Two belt drives in a robot arm each have a 100 W motor that must be held square and moved to tension its belt. One part serves both. The datum is the motor's axis on the mounting face, with x toward the driven pulley.

- Motor: 40 mm square, 30 mm pilot 3 mm high, two M4 × 10 screws through its 5 mm flange, diagonally opposite on a 46 mm circle. It hangs through a window in the mounting, at least 46 mm square.
- Mounting: M4 threads at (±11, ±29).
- Adjustment: at least 1 mm each way along x.
- In one drive the motor's leads, 5 and 6 mm thick, pass at (0, ±30).
- Room: within 45 mm of the axis. In the drive with those leads, also no more than 26 mm from the axis away from the driven pulley, where a cover's wall stands, and 28 mm toward it, where the driven shaft's bearing begins.
- Belt pull about 100 N, reversing.
- 3,000 a year, two in each robot.

This is a flat part with holes, so I laser-cut it from 4.76 mm mild steel and tap two threads. In steel, 4.76 mm of M4 thread is more than one diameter, which aluminium of the same thickness would hold less well. Zinc plating keeps off rust.

The plate is 44 × 72 mm with 8 mm corners and stays inside the 45 mm circle, even when shifted. Its long sides then reach 23.5 mm from the middle of the slide, clear of the cover and the bearing. A 30.2 mm hole takes the motor's pilot. The motor's M4 × 10 screws pass 5 mm of flange and fill the thread.

Four slots, 4.5 mm wide, let the plate slide 1.5 mm each way. That changes the belt's path by 3 mm each way, enough to slip it on and then tighten it.

Notches 8 mm wide, open at both ends of the plate, pass the leads. They are open so that motor and plate come away without unthreading a plug. The drive without such leads simply leaves them empty.

The model, in OpenSCAD:

```openscad
// Motor plate.

$fn = 96;

CLEARANCE = 4.5;  // M4
SERVO_PILOT = 30;
SERVO_PCD = 46;
SERVO_BOLTS = [2, 4];  // count, size
MOTOR_LEAD_U = 30;
MOTOR_PLATE = [44, 72, 8];  // width, height, corner radius
MOTOR_PLATE_T = 4.76;
MOTOR_SLOT = 3;
PLATE_PILOT = SERVO_PILOT + 0.2;
PLATE_NOTCH = 8;
PLATE_SCREWS = [22, 58];  // spacing
eps = 0.01;

module rectangle_rounded(width, height, radius) {
    offset(r = radius)
        square([width - 2 * radius, height - 2 * radius], center = true);
}

// A slot along x, by the distance between its end centres.
module slot(length, width) {
    hull()
        for (u = [-1, 1])
            translate([u * length / 2, 0])
                circle(d = width);
}

// Tapped holes through the wall, for the servo's screws.
module tap(through) {
    for (k = [0 : SERVO_BOLTS[0] - 1])
        rotate([0, 0, -45 + 360 * k / SERVO_BOLTS[0]])
            translate([SERVO_PCD / 2, 0, -eps])
                cylinder(d = SERVO_BOLTS[1], h = through + 2 * eps);
}

difference() {
    linear_extrude(height = MOTOR_PLATE_T)
        difference() {
            rectangle_rounded(MOTOR_PLATE[0], MOTOR_PLATE[1], MOTOR_PLATE[2]);
            circle(d = PLATE_PILOT);
            for (u = [-1, 1], v = [-1, 1])
                translate([u * PLATE_SCREWS[0] / 2, v * PLATE_SCREWS[1] / 2])
                    slot(MOTOR_SLOT, CLEARANCE);
            for (v = [-1, 1])
                translate([0, v * 2 * MOTOR_LEAD_U])
                    rotate(90)
                        slot(2 * MOTOR_LEAD_U, PLATE_NOTCH);
        }
    tap(MOTOR_PLATE_T);
}
```
